If a column's drive is taken out or its own end stop is passed, a stage must not slide out of the tube round it. This piece prevents that. Two work in each of two tubes, so we need 800 a year.

All depths are measured down from the outer tube's rim:

- The outer wall is 2 mm thick, with a reamed 5 mm hole at 21 mm, in the middle of the face.
- A pressed-in collar reaches down to 8 mm. It is slotted, so that over our piece there is only a tongue 10 mm wide, in the middle of the face.
- The inner tube's face runs 3 mm from the outer tube's inside face.
- Two screw heads stand 2 mm proud of the inner tube, 5.5 mm across, 11 mm either side of the middle. At the drive's own stop their upper edges are at 49.25 mm. They should touch our piece 1 to 2 mm later.
- Sliding pads on the inner tube begin 19.5 mm from the middle in the larger outer tube, and 14.5 mm in the smaller, where their tops stay 2.25 mm below the screw heads' upper edges.

The load is the weight of loose stages in handling, about 11 N. Nothing may scratch the tube. It runs dry.

Eight hundred simple pieces a year, all alike, justify a small mould. Acetal slides dry and won't mark the inner tube if they touch.

The pad is a plate 28 mm wide, enough to cover both screw heads and still pass between the sliding pads. It starts 0.2 mm under the collar and is 39.55 mm tall, which puts its lower edge at 47.75 mm. The heads reach it 1.5 mm after the drive's stop.

At 2.8 mm thick it fills the gap but for 0.2 mm. So its one peg, 2 mm long, can't back out once the inner tube is in, and no screw or glue is needed. The peg is 5.09 mm across for a light press in the reamed hole. The collar's tongue just above keeps the plate from turning on it by more than about 2 degrees. Turned that far, it still meets the heads 1.1 to 1.9 mm after the drive's stop, and its lower corners, 0.9 mm further out, stay clear of the sliding pads.

A 2.5 mm hollow behind the peg avoids a thick lump that would sink in the mould.

The part in FreeCAD (millimetres):

```python
"""Stop pad. x = y = 0 is the peg's axis, 21 below the outer tube's rim, and y points up. z = 0 lies on the inside of the outer tube; it fills the gap, so that its peg can't back out, and the collar just above keeps it from turning."""

import FreeCAD as App
import Part
from FreeCAD import Vector

CLOSED_HEIGHT = 405
STAGE_STROKE = 237  # from stop to stop: 11 mm of over-travel at the cap
SMALL_EDGE = 0.3
SLIP = 0.2  # play under the collar, and between the pad and the inner tube
CAP_HEAD = {3: 5.5, 4: 7}  # ISO 4762
TUBE_W = (70, 60, 50, 40)
TUBE_WALL = (2, 2, 2, 1.5)
TUBE_INSIDE = [w - 2 * wall for w, wall in zip(TUBE_W, TUBE_WALL)]
STEP = 17  # from one rim to the next
CAP_TOP = 8
RIM_Z = (*(348 + k * STEP for k in range(3)), CLOSED_HEIGHT - CAP_TOP)
FOOT_Z = tuple(32 + k * STEP for k in range(4))  # 65 of overlap is left at full lift
GAP = (TUBE_INSIDE[0] - TUBE_W[1]) / 2
COLLAR_SKIRT = 8
PEG_D, PEG_DROP = 5, 21
PEG_PRESS = 0.09  # in reamed holes; it holds a pad only until the next tube shuts it in
STOP_W, STOP_R, STOP_CORE = 28, 2, 2.5  # the stop pads; the hollow behind the peg
STOP_T = GAP - SLIP
STOP_LATE = 1.5  # they keep a stage in its tube, and are reached this much after the drive's own stop
CARRIER_SCREW_RISE = 10  # above the feet of tubes 2 and 3; the screws' heads meet the stop pads
STOP_H = RIM_Z[0] - COLLAR_SKIRT - SLIP - (FOOT_Z[1] + CARRIER_SCREW_RISE + CAP_HEAD[3] / 2 + STAGE_STROKE + STOP_LATE)
STOP_PEG = PEG_DROP - COLLAR_SKIRT - SLIP  # below the stop pad's upper edge


def edges_at(shape, z):
    """The edges centred at that height."""
    return [e for e in shape.Edges if abs(e.CenterOfMass.z - z) < 0.01]


pad = Part.makeBox(STOP_W, STOP_H, STOP_T, Vector(-STOP_W / 2, STOP_PEG - STOP_H, -STOP_T))
pad = pad.makeFillet(STOP_R, edges_at(pad, -STOP_T / 2))
pad = pad.makeChamfer(SMALL_EDGE, edges_at(pad, -STOP_T))

peg = Part.makeCylinder((PEG_D + PEG_PRESS) / 2, TUBE_WALL[0])
peg = peg.makeChamfer(SMALL_EDGE, edges_at(peg, TUBE_WALL[0]))
core = Part.makeCylinder(STOP_CORE / 2, STOP_CORE, Vector(0, 0, -STOP_T))

result = pad.fuse(peg).cut(core).removeSplitter()
Part.show(result)
```
